- Holds the root of a drone's arm between two hub plates whose facing sides are 29 mm apart. Two of these hold each arm.
- Arm: 22 mm tube, true within 0.1 mm, its axis midway between the plates. It must slide out with both plates in place.
- Lower plate: M3 clearance holes 14.5 mm to each side of the arm's axis, and two holes for 3 mm dowels, 10 mm to each side.
- Upper plate: an M3 clearance hole 14.5 mm to one side, and a 4 mm hole for a 2.5 mm key 14.5 mm to the other.
- At the inner position a 3 mm peg must stand up under the tube, on its centreline, and enter a slot there.
- Load: up to 202 N upward from the arm.
- Room: 13 mm along the arm, 38 mm across.
- 360 a year, dry outdoor use.

The arm has to come out while both plates stay on, so a two-part clamp is out. This is one milled 6061-T6 block, 36 mm wide and 10 mm long, with a 22.15 mm bore and a 1.5 mm slit to one side.

Only the solid side touches the upper plate, on a pad 8.5 mm wide. From there the top slopes down, so the upper jaw can move. The wall over the bore thins to about 2.6 mm, where it flexes.

The clamp screw sits on a shoulder 10 mm above the axis. Its 3 mm head stays 1.5 mm below the upper plate, under the key hole. One tapped hole below the slit takes this screw from above and a hub screw from below.

Two dowel seats set the clamp square to the arm. A 2.97 mm hole through the foot grips the peg by a press fit. Inner and outer clamps are the same piece.

CAD program (build123d, mm):

```python
"""Root clamp. A slit collar that is fast to both hub plates: the arm runs along z, +y is up, and the slit lies toward +x."""

from build123d import *

M3 = 3
M3_CLEAR = 3.4
M3_CORE = 2.5
LEAD_IN = 0.5
SLIT = 1.5
TUBE_PLAY = 0.15  # drawn tube is within 0.1; it slides through the slit bore until the clamp screw is tightened
ARM_D = 22
ARM_BORE = ARM_D + TUBE_PLAY
PEG_SEAT = 2.97
DOWEL_SEAT = 5.5
DOWEL_PITCH = 20
CLAMP_W, CLAMP_PITCH = 36, 29
ROOT_CLAMP_H = 14.5
ROOT_CLAMP_L = 10
ROOT_PAD, ROOT_CROWN, ROOT_SEAT = 9, (4, 13.5), 10  # the upper plate lies on the pad; jaw and screw head stay clear of it
ROOT_THREAD = 8
ROOT_CORE = 10.5
SOCKET_FILLET = 5.5
DOWN = (Align.CENTER, Align.CENTER, Align.MAX)
X, Y, Z = Vector(1, 0, 0), Vector(0, 1, 0), Vector(0, 0, 1)


def facing(point, way):
    """A place whose z points along way and whose x lies level."""
    return Location(Plane(point, x_dir=Z.cross(way) if abs(way.Z) < 0.999 else X, z_dir=way))


def root_clamp_outline():
    half, shoulder = CLAMP_W / 2, (ROOT_SEAT, ROOT_SEAT)
    with BuildSketch() as outline:
        Polygon((-half, -ROOT_CLAMP_H), (half, -ROOT_CLAMP_H), (half, ROOT_SEAT), shoulder, ROOT_CROWN,
                (ROOT_PAD - half, ROOT_CLAMP_H), (-half, ROOT_CLAMP_H), align=None)
        fillet(outline.vertices().sort_by_distance(Vector(shoulder))[0], SOCKET_FILLET)
        chamfer(outline.vertices().filter_by(lambda v: abs(v.X) > half - 1), LEAD_IN)
    return outline.sketch


foot, pad, seat = facing((0, -ROOT_CLAMP_H, 0), -Y), facing((-CLAMP_PITCH / 2, ROOT_CLAMP_H, 0), Y), facing((CLAMP_PITCH / 2, ROOT_SEAT, 0), Y)
with BuildPart() as clamp:
    extrude(root_clamp_outline(), ROOT_CLAMP_L / 2, both=True)
    with Locations(facing((0, 0, ROOT_CLAMP_L / 2), Z), facing((0, 0, -ROOT_CLAMP_L / 2), -Z)):
        CounterSinkHole(ARM_BORE / 2, ARM_BORE / 2 + LEAD_IN, ROOT_CLAMP_L / 2, 90)
    Box(CLAMP_W, SLIT, ROOT_CLAMP_L, align=(Align.MIN, Align.CENTER, Align.CENTER), mode=Mode.SUBTRACT)
    with Locations(pad, foot * Pos(-CLAMP_PITCH / 2, 0)):
        Cylinder(M3 / 2, ROOT_THREAD, align=DOWN, mode=Mode.SUBTRACT)
        Cylinder(M3_CORE / 2, ROOT_CORE, align=DOWN, mode=Mode.SUBTRACT)
    with Locations(seat):
        Cylinder(M3_CLEAR / 2, ROOT_SEAT, align=DOWN, mode=Mode.SUBTRACT)
    with Locations(foot):
        Cylinder(PEG_SEAT / 2, ROOT_CLAMP_H, align=DOWN, mode=Mode.SUBTRACT)
        with Locations((CLAMP_PITCH / 2, 0)):  # takes the clamp screw from above and a hub screw from below
            Cylinder(M3 / 2, ROOT_CLAMP_H, align=DOWN, mode=Mode.SUBTRACT)
        with GridLocations(DOWEL_PITCH, 0, 2, 1):
            Cylinder(PEG_SEAT / 2, DOWEL_SEAT, align=DOWN, mode=Mode.SUBTRACT)

result = clamp.part
```
